A toy robot's pistol is a hollow shell in two halves round a glowing barrel. This half faces outward. The datum is the elbow's axis in the middle plane, forearm pointing forward.

- Barrel: a clear tube, 35 mm above the axis, from 70.9 to 114.3 mm ahead. It is 12.4 mm across its ribs, which lie from 76.4 to 106 mm ahead, and 11 mm at both ends. At the muzzle it ends in a 6.4 mm lens, with a 4.6 mm lens below it at 26.3 mm.
- A 3 mm lamp with a flange shines into the barrel from behind. Its two wires come up through the hand.
- The fist takes a grip 13 mm long and 9.2 thick, from 53.5 to 66.5 mm ahead, its foot 3 mm below the axis. A 4 mm peg enters it by 2 mm, 60 ahead and 2 above.
- The other half has 4.5 mm sockets, 0.9 deep, with 2.4 mm through holes, at 102 ahead, 24.9 up and at 56 ahead, 39.2 up.
- It should read as a space pistol with scope and drum. The whole pistol may weigh about 15 g.
- A child may pull it with 20 N.
- 100,000 a year.

The weight limit asks for a thin shell, so I mould it in ABS with 1.4 mm walls, pulled sideways. Muzzle, scope, drum and grip are all split on the middle plane and come off without slides.

Two 4.4 mm bosses stand 0.9 mm past the joint and enter the sockets, which line up the halves. Their 1.7 mm pilots take 2.2 mm tapping screws. The front boss is joined to the forend's floor by a web, because the slit between them would need a thin fin of steel in the mould.

Seats of 11.2 mm in the muzzle and in the receiver's front wall hold the barrel's ends; between them a 12.7 mm trough clears its ribs. Right behind the barrel a cross wall, 1.2 mm thick, has half of a 3.1 mm hole: the lamp's flange rests on it.

The grip is 4.6 mm deep, with a 4.2 mm hole for the fist's peg and half of a 4 mm hole in its foot for the wires. A downward pull of 20 N at the muzzle, 56 mm ahead of the grip's middle, gives 1,120 / 172 = 6.5 MPa in the closed grip.

The part in CadQuery (millimetres):

```python
"""Pistol boss half."""

import math
import cadquery as cq

RIB = 1.2
DRAFT = 1.2
PIN_DRAFT = 0.6
PLAY = 0.1  # a side, between pieces that nest
LEAD_IN = 0.2
SPIGOT = 1  # a boss enters its mate
SMALL = dict(pilot=1.7, boss=4.4, tube=6.7)  # tapping screw 2.2 x 6.5
LED_HOLE = 3.1  # takes a 3 mm lamp
SIDE, FRONT, PLAN = cq.Plane.named("YZ"), cq.Plane.named("XZ"), cq.Plane.named("XY")


def tan(angle):
    return math.tan(math.radians(angle))


def rect(u0, u1, v0, v1, radius=0):
    return [(u0, v0, radius), (u1, v0, radius), (u1, v1, radius), (u0, v1, radius)]


def outline(points, plane, height, inset=0.0):
    """A closed wire through corners (u, v) or (u, v, radius), moved in by inset."""
    spots = [cq.Vector(p[0], p[1]) for p in points]
    turn = math.copysign(1, sum(a.cross(b).z for a, b in zip(spots, spots[1:] + spots[:1])))
    corners = []
    for k, (spot, point) in enumerate(zip(spots, points)):
        come, go = (spot - spots[k - 1]).normalized(), (spots[(k + 1) % len(spots)] - spot).normalized()
        inward = cq.Vector(-come.y - go.y, come.x + go.x) * turn
        tip = spot + inward * (inset / (1 + come.dot(go)))
        if len(point) < 3 or not point[2]:
            corners.append((tip,))
            continue
        radius = max(point[2] - inset * math.copysign(1, come.cross(go).z * turn), 0.2)
        half = math.acos(come.dot(go)) / 2
        leg = radius * math.tan(half)
        middle = tip + (go - come).normalized() * (radius * (1 / math.cos(half) - 1))
        corners.append((tip - come * leg, middle, tip + go * leg))
    path = cq.Workplane(plane).workplane(offset=height).moveTo(corners[0][0].x, corners[0][0].y)
    for k, corner in enumerate(corners):
        if k:
            path = path.lineTo(corner[0].x, corner[0].y)
        if len(corner) == 3:
            path = path.threePointArc((corner[1].x, corner[1].y), (corner[2].x, corner[2].y))
    return path.close()


def pad(points, base, top, edge=0.0, inset=0.0, draft=DRAFT):
    """A side outline drawn from base to top with draft, its far edge rounded."""
    wires = [outline(points, SIDE, h, inset + abs(h - base) * tan(draft)).val() for h in (base, top)]
    solid = cq.Workplane(obj=cq.Solid.makeLoft(wires, True))
    if edge > 0.05:
        solid = solid.faces("<X").edges().fillet(edge)
    return solid


def shell_pad(points, high, edge, inset=0.0):
    """A half shell's outside; with inset, its room, which runs out past the parting."""
    return pad(points, 1 if inset else 0, high + inset, max(edge - inset, 0), inset)


def pillow(low, high, top, inset=0.0, full=2.5):
    """A cushion that swells from one outline at the parting to a smaller one at top; with inset, its room."""
    base, top, wires = 0.5 if inset else 0, top + inset, []
    for k in range(9):
        across, up = math.cos(k * math.pi / 16), math.sin(k * math.pi / 16)
        size = (across**full + up**full) ** (1 / full)
        share = 0.92 * (1 - across / size) + 0.08 * up / size
        points = [[a + (b - a) * share for a, b in zip(p, q)] for p, q in zip(low, high)]
        wires.append(outline(points, SIDE, base + (top - base) * up / size, inset).val())
    return cq.Workplane(obj=cq.Solid.makeLoft(wires))


def post(at, d, plane, base, top, draft=PIN_DRAFT):
    """A round boss or core pin, d across at base and narrowing toward top."""
    foot = cq.Plane(plane.toWorldCoords((*at, base)), plane.xDir, plane.zDir * math.copysign(1, top - base))
    high = abs(top - base)
    if draft:
        solid = cq.Solid.makeCone(d / 2, d / 2 - high * tan(draft), high)
    else:
        solid = cq.Solid.makeCylinder(d / 2, high)
    return cq.Workplane(obj=solid.moved(cq.Location(foot)))


def prism(points, plane, base, top, inset=0.0):
    return outline(points, plane, base, inset).extrude(top - base)


def group(*parts):
    """Several parts on one stack."""
    return cq.Workplane().newObject([part.val() for part in parts])


def boss(at, reach, screw):
    """The boss that a screw bites into: from its spigot out to reach."""
    return post(at, screw["boss"], SIDE, SPIGOT - PLAY, -reach, -PIN_DRAFT)


def pilot(at, deep, screw):
    """The hole that the screw taps, with a lead-in at the boss's end."""
    r, end = screw["pilot"] / 2 + 0.02, PLAY - SPIGOT
    profile = [(0, end - 0.1), (r + LEAD_IN + 0.1, end - 0.1), (r, end + LEAD_IN), (r - (deep - end) * tan(PIN_DRAFT), deep), (0, deep)]
    return (
        cq.Workplane("XY", origin=(0, *at))
        .polyline([(-h, u) for u, h in profile])
        .close()
        .revolve(360, (0, 0), (1, 0))
    )


PEG = 4
GRIP, GRIP_HALF, GRIP_PEG = rect(-66.5, -53.5, -3, 22, 1.8), 4.6, (-60, 2)  # inside the fist
MUZZLE_Y, BARREL_Z, BARREL_D, BARREL_Y, LOWER_LENS_Z = -116, 35, 12.4, (-114.3, -70.9), 26.3
MUZZLE_LENSES = [(BARREL_Z, 6.4), (LOWER_LENS_Z, 4.6)]
MUZZLE, MUZZLE_ROUND = rect(MUZZLE_Y, -107, 18, 45), rect(-7, 7, 21, 42, 6)
FOREND = rect(-110, -72, 20.8, 31, 2.7)
RECEIVER = [(-75, 18.5, 1.8), (-55, 18.5, 1.8), (-51, 23, 2), (-38, 23, 2), (-37, 42.5, 2), (-75, 42.5, 1.8)]
SCOPE, SCOPE_ROUND = [(-70, 36), (-61, 49), (-31, 49), (-29.5, 39), (-34, 36)], rect(-4.7, 4.7, 36.5, 46.3, 4.4)
DRUM, DRUM_FACE, DRUM_HALF = rect(-67, -40.5, 24, 37.5, 6), rect(-57, -46, 28.5, 33, 2), 10.3
SIGHT, FIN = [(-115, 40.5), (-113.5, 46), (-110, 46), (-108, 40.5)], [(-102, 22), (-101, 11), (-91, 11), (-83, 22)]
SCOPE_RINGS, FIN_LINE = (-44.5, -35), [(-95.3, 12), (-94.8, 12), (-95.8, 20), (-96.3, 20)]
PISTOL_SCREWS, PISTOL_LAMP_Y = [(-102, 24.9), (-56, 39.2)], -69.5
FOREND_WEB = rect(-103.5, -100.5, 21.4, 24.9)  # joins the front boss to the forend's floor


def pistol_bodies(inset=0.0):
    rounded = [shell_pad(points, -9, 0, inset).intersect(prism(round_, FRONT, 20, 120, inset))
               for points, round_ in ((MUZZLE, MUZZLE_ROUND), (SCOPE, SCOPE_ROUND))]
    return [shell_pad(RECEIVER, -7.2, 1.3, inset), shell_pad(FOREND, -6.3, 2.4, inset), *rounded,
            shell_pad(GRIP, -GRIP_HALF, 1, inset), pillow(DRUM, DRUM_FACE, -DRUM_HALF, inset)]


def pistol_notches():
    """Seats for the barrel, both muzzle lenses and the lamp, and the wires' way out of the grip."""
    return [post((0, BARREL_Z), BARREL_D - 1.2, FRONT, -BARREL_Y[0], -BARREL_Y[1] - PLAY, 0), post((0, BARREL_Z), BARREL_D + 0.3, FRONT, 107.2, 74.9, 0),
            *[post((0, z), d + PLAY, FRONT, 112, 118, 0) for z, d in MUZZLE_LENSES], post((0, BARREL_Z), LED_HOLE, FRONT, 66, 73, 0),
            post((0, GRIP_PEG[0] + 2), 4, PLAN, -5, 0, 0)]


inner = [boss(at, 12, SMALL) for at in PISTOL_SCREWS]
inner.append(pad(rect(PISTOL_LAMP_Y - RIB, PISTOL_LAMP_Y, 31, 45), 0, -12, draft=-PIN_DRAFT))
inner.append(pad(FOREND_WEB, 0, -12, draft=-PIN_DRAFT))

pistol, *others = pistol_bodies()
for body in others:
    pistol = pistol.union(body, clean=False)

details = group(
    pad(SIGHT, 0, -1.6),
    pad(FIN, 0, -2.2, 0.6),
    *[post(at, SMALL["tube"], SIDE, 0, -high) for at, high in zip(PISTOL_SCREWS, (6.4, 7.3))],
)
grooves = group(
    pad(rect(-69, -53, 28.6, 32.4, 1.2), 1.4 - DRUM_HALF, -12, draft=-10),
    prism(FIN_LINE, SIDE, -1.9, -3),
)
rings = group(*[
    pad(rect(y - 0.25, y + 0.25, 42.8, 50), 1, -6, draft=-PIN_DRAFT).cut(prism(SCOPE_ROUND, FRONT, 20, 120, 0.3))
    for y in SCOPE_RINGS
])
first, *others = pistol_bodies(1.4)
room = first.union(group(*others), clean=False).cut(
    group(*inner, pad(rect(-69, -52, 27.5, 33.5), 2.7 - DRUM_HALF, -12, draft=-10)), clean=False
)

pistol = (
    pistol.union(details, clean=False)
    .cut(grooves, clean=False)
    .cut(rings, clean=False)
    .cut(room, clean=False)
    .cut(group(*pistol_notches(), post(GRIP_PEG, PEG + 2 * PLAY, SIDE, -2, -6, 0)), clean=False)
    # the bosses' ends, where they stand out past the parting
    .union(group(*[boss(at, 1.5, SMALL) for at in PISTOL_SCREWS]), clean=False)
    .cut(group(*[pilot(at, 5.2, SMALL) for at in PISTOL_SCREWS]), clean=False)
)

result = pistol
```
